This is the chamber in which a centrifuge's rotor turns; it catches spilled samples and is wiped with 70% ethanol. Take the rotor's axis and the chamber floor's upper face as datum. The buckets sweep 223 mm radius between 59 and 173 mm up, and a guard of 246 mm inside radius stands around. The deck, 195 mm up, has a hole of 243 mm radius, and a rubber seal grips a sheet edge 10 mm above it. Below, a motor of 130 mm diameter comes up through the floor and sways 4 mm; its rubber boot grips the edge of a 150 mm opening. Three posts under the floor, evenly spaced on 185 mm radius with one due left as seen from the front, take M6 screws with 12 mm washers. A 70 × 46 mm air duct buttons into the rear wall, centred 152 mm up. We make 1,500 a year.

A round, seamless chamber leaves no joint between floor and wall where spills can collect. It is spun from 304 stainless steel, 1.2 mm thick, which stands ethanol and spills that are soon wiped up.

The inside radius is 240 mm. That keeps 17 mm clear of the buckets, while the outside, at 241.2 mm, still passes the deck's hole with 1.8 mm to spare. The wall rises 205 mm, so its plain edge stands 10 mm above the deck for the seal.

Floor and wall meet in a 40 mm radius, easy to spin and to wipe. The floor stays flat out to 200 mm, beyond the post washers at 191 mm, and the wall is straight from 40 mm up, below the buckets' path.

The 150 mm opening leaves 10 mm round the motor, more than its sway. Screw holes and the air window, with 5 mm corners, are cut after spinning, so they do not distort.

The part in FreeCAD (millimetres):

```python
"""Bowl."""

import FreeCAD as App
import Part
from FreeCAD import Vector

DECK = 362
BOWL_R, BOWL_T, BOWL_Z, BOWL_CORNER, BOWL_HOLE, BOWL_RIM = 240, 1.2, 167, 40, 150, 10
BOWL_H, BOWL_WINDOW, BOWL_WINDOW_Z = DECK + BOWL_RIM - BOWL_Z, (70, 46), 152
RING_R = 246
POSTS = [(-185, 0), (92, -160), (92, 160)]


def rounded_cylinder(radius, bottom, top, corner):
    """A cylinder about z with its bottom edge rounded."""
    solid = Part.makeCylinder(radius, top - bottom, Vector(0, 0, bottom))
    edge = min(solid.Edges, key=lambda e: e.CenterOfMass.z)
    return solid.makeFillet(corner, [edge])


outer = BOWL_R + BOWL_T
bowl = rounded_cylinder(outer, -BOWL_T, BOWL_H, BOWL_CORNER + BOWL_T)
bowl = bowl.cut(rounded_cylinder(BOWL_R, 0, BOWL_H + 1, BOWL_CORNER))
bowl = bowl.cut(Part.makeCylinder(BOWL_HOLE / 2, BOWL_T + 2, Vector(0, 0, -BOWL_T - 1)))

for x, y in POSTS:
    bowl = bowl.cut(Part.makeCylinder(3.3, BOWL_T + 2, Vector(x, y, -BOWL_T - 1)))

# air outlet
width, height = BOWL_WINDOW
window = Part.makeBox(width, RING_R, height, Vector(-width / 2, 0, BOWL_WINDOW_Z - height / 2))
window = window.makeFillet(5, [e for e in window.Edges if abs(e.Length - RING_R) < 0.001])
bowl = bowl.cut(window)

result = bowl
Part.show(result)
```
